Two doors of a machine hood are each held shut by a safety lock with a holding force of 1,000 N. Please design the piece that carries the lock on the hood's 2 mm steel wall. The lock is 31 mm wide, 124 mm long and 31 mm deep. It is held by two M4 x 40 screws through its full depth, 20 mm apart across its width and 33 mm from its head end. The door's tongue runs with its middle 35.5 mm from the wall's inner face, and enters the lock halfway up its depth. One door pulls across the lock's width, the other along its length. The hood is painted, and spray reaches the place. With two in each machine, the year's need is 80.

The lock's mouth lies 15.5 mm over its base and the tongue 35.5 mm from the wall, so the piece has to be 20 mm high. A 2 mm wall holds fewer than three turns of an M4 thread. A solid block holds more, and it spreads the force into the sheet.

I saw it from flat bar of S235, 30 x 20 mm, in lengths of 40 mm, and weld it to the wall before the hood is coated. At 30 mm it stays within the lock's width.

The worst pull is across the width: 1,000 N x 35.5 mm = 35.5 N m at the wall. Over the 30 mm base that puts 1.2 kN on each 40 mm long weld, a light load. Two M4 threads, 12 mm deep, take the 9 mm of screw that comes through the lock. They end blind, so water can't get behind the block through them.

The part in build123d (millimetres):

```python
"""Interlock block. z = 0 is the face that the lock lies on, and the wall's inner face is at z = -20; y = 0 is the lock's head end, 13 beyond the block."""

from build123d import *

INTERLOCK = (31, 124, 31)
INTERLOCK_HOLES = [(-10, -33), (10, -33)]
INTERLOCK_BLOCK = 20
PITCH = {3: 0.5, 4: 0.7, 5: 0.8, 6: 1, 8: 1.25, 10: 1.5, 12: 1.75, 16: 2, 20: 2.5}  # ISO 261
DOWN = (Align.CENTER, Align.CENTER, Align.MAX)
PZ = (0, 0, 1)


def on(points, way=PZ):
    """Places on a face, their z pointing out of it."""
    return [Location(Plane(point, z_dir=way)) for point in points]


def level(points, z=0, at=(0, 0)):
    return [(at[0] + x, at[1] + y, z) for x, y in points]


def block(xs, ys, zs, mode=Mode.ADD):
    with Locations((sum(xs) / 2, sum(ys) / 2, sum(zs) / 2)):
        Box(*(abs(b - a) for a, b in (xs, ys, zs)), mode=mode)


def across(size, middle=0):
    return (middle - size / 2, middle + size / 2)


def drilled(points, way, diameter, depth, point=False):
    """Holes into the face that looks toward way; a blind one ends in the drill's point."""
    with Locations(*on(points, way)):
        Cylinder(diameter / 2, depth, align=DOWN, mode=Mode.SUBTRACT)
        if point:
            with Locations((0, 0, -depth)):
                Cone(0, diameter / 2, 0.3 * diameter, align=DOWN, mode=Mode.SUBTRACT)


def thread_sizes(thread):
    """Major diameter, pitch and tap drill; a plain number is a coarse metric thread."""
    major, pitch = thread if isinstance(thread, tuple) else (thread, PITCH[thread])
    return major, pitch, round(major - pitch, 1)


def tapped(points, way, thread, depth, core_depth=None):
    """Blind threads; the core hole goes three pitches deeper, or on to core_depth."""
    major, pitch, core = thread_sizes(thread)
    drilled(points, way, major, depth)
    drilled(points, way, core, core_depth or depth + 3 * pitch, point=True)


with BuildPart() as spacer:
    block(across(INTERLOCK[0] - 1), across(40, INTERLOCK_HOLES[0][1]), (-INTERLOCK_BLOCK, 0))
    tapped(level(INTERLOCK_HOLES), PZ, 4, 12)

result = spacer.part
```
